Three solenoid valves in a control box need a common base that feeds them and collects their exhaust. From the middle of the valves' seating face, they lie along x at y -20, 0 and 20, each 48 x 15 mm, with 3.3 mm ports at x -14 (exhaust), -7 (B), 0 (supply), 7 (A) and 14 (exhaust), and M3 screws at (-20.5, -4) and (20.5, 4) from each valve's centre. The first two share one supply and use A and B; the third has its own supply and uses B only. The five working lines leave toward -x, the supplies enter at the -y end, and two silencers go at the +y end, all with M5 threads. Four M4 pillars hold it from behind at x ±17, y ±10. Air is 5 bar, 7 at most; 25 units a year.

Nine passages have to cross in one block without meeting, so I lay them out in levels. It is 6061, 50 x 58 x 41 mm, which just covers the three valves.

The shared supply and both exhaust galleries run 7 mm below the valves' face. The B outlets lie at 17 mm, the third valve's supply at 25.5 mm, and the A outlets at 35.5 mm. A must lie below B, because its drillings pass under the B ports on their way out. With 4.2 mm bores, crossing galleries keep more than 5 mm of metal between them, and the 3.3 mm ports pass them with about 3.

Every gallery is drilled blind from the end where its fitting or silencer sits, so there are no plugs to leak. The bore is also the tap drill for M5, so each mouth is only threaded, 6 mm deep. The valves' face and its ports are milled first, and the galleries follow in a jig.

The part in CadQuery (millimetres):

```python
"""Manifold. The origin is the middle of its back, and the valves' face is z = 41. P2 feeds the first two valves and P1 the third; two galleries take the exhaust."""

import cadquery as cq

PX, PY, NY, UP, DOWN = (1, 0, 0), (0, 1, 0), (0, -1, 0), (0, 0, 1), (0, 0, -1)
PITCH = {3: 0.5, 4: 0.7}
TAP_DRILL = {3: 2.5, 4: 3.3, 5: 4.2}
BOX_WALL = 3
PORT_COLUMNS = (16.5, 35)
BULKHEADS = {"P1": (0, 0, 6), "A1": (0, 1, 4), "A2": (0, 2, 4), "P2": (1, 0, 6), "B1": (1, 1, 4), "B2": (1, 2, 4), "B3": (1, 3, 6)}  # column, row, tube
BOSS_H = 5
PANEL_T = 3
PANEL_X = BOX_WALL + BOSS_H + PANEL_T  # its front face
MANIFOLD_W = 50
MANIFOLD_L = 58
MANIFOLD_H = 41
MANIFOLD_SCREWS = [(i * 17, j * 10) for i in (-1, 1) for j in (-1, 1)]
STATIONS = (-20, 0, 20)
VALVE_PITCH = 7
VALVE_SCREWS = [(-20.5, -4), (20.5, 4)]
VALVE_PORT = 3.3
VALVE_WAYS = {port: k * VALVE_PITCH for k, port in enumerate(("EB", "B", "P", "A", "EA"), -2)}
GALLERY_Z = 34
PROCESS_Z = 15.5


def drill(body, points, way, d, depth):
    for point in points:
        body = body.cut(cq.Workplane(cq.Plane(origin=point, normal=way)).circle(d / 2).extrude(depth))
    return body


def tap(body, points, way, d, depth):
    """A blind thread, with two pitches of tap drill below it."""
    body = drill(body, points, way, d, depth)
    return drill(body, points, way, TAP_DRILL[d], depth + 2 * PITCH[d])


def manifold_outlets():
    """For each working port: its bulkhead, x of the valve's port, the station, and the outlet's height."""
    return [(name, VALVE_WAYS[name[0]], STATIONS[row - 1], PORT_COLUMNS[column] - PANEL_X) for name, (column, row, tube) in BULKHEADS.items() if row]


side, end, bore = -MANIFOLD_W / 2, MANIFOLD_L / 2, TAP_DRILL[5]
galleries = [((0, -end, GALLERY_Z), PY, end + STATIONS[1] + 3), ((0, -end, PROCESS_Z), PY, end + STATIONS[2] + 3)]
galleries += [((s * 2 * VALVE_PITCH, end, GALLERY_Z), NY, end - STATIONS[0] + 3) for s in (-1, 1)]
galleries += [((side, y, z), PX, x - side + 2) for name, x, y, z in manifold_outlets()]
risers = [(s * 2 * VALVE_PITCH, y, GALLERY_Z) for s in (-1, 1) for y in STATIONS] + [outlet[1:] for outlet in manifold_outlets()]
risers += [(0, y, z) for y, z in zip(STATIONS, (GALLERY_Z, GALLERY_Z, PROCESS_Z))]

p = cq.Workplane("XY").box(MANIFOLD_W, MANIFOLD_L, MANIFOLD_H, centered=(True, True, False))
for mouth, way, depth in galleries:
    p = drill(p, [mouth], way, bore, depth)
    p = drill(p, [mouth], way, 5, 6)
for x, y, z in risers:
    p = drill(p, [(x, y, MANIFOLD_H)], DOWN, VALVE_PORT, MANIFOLD_H - z)
p = tap(p, [(x, station + y, MANIFOLD_H) for station in STATIONS for x, y in VALVE_SCREWS], DOWN, 3, 6.5)
p = tap(p, [(x, y, 0) for x, y in MANIFOLD_SCREWS], UP, 4, 10)

result = p
```
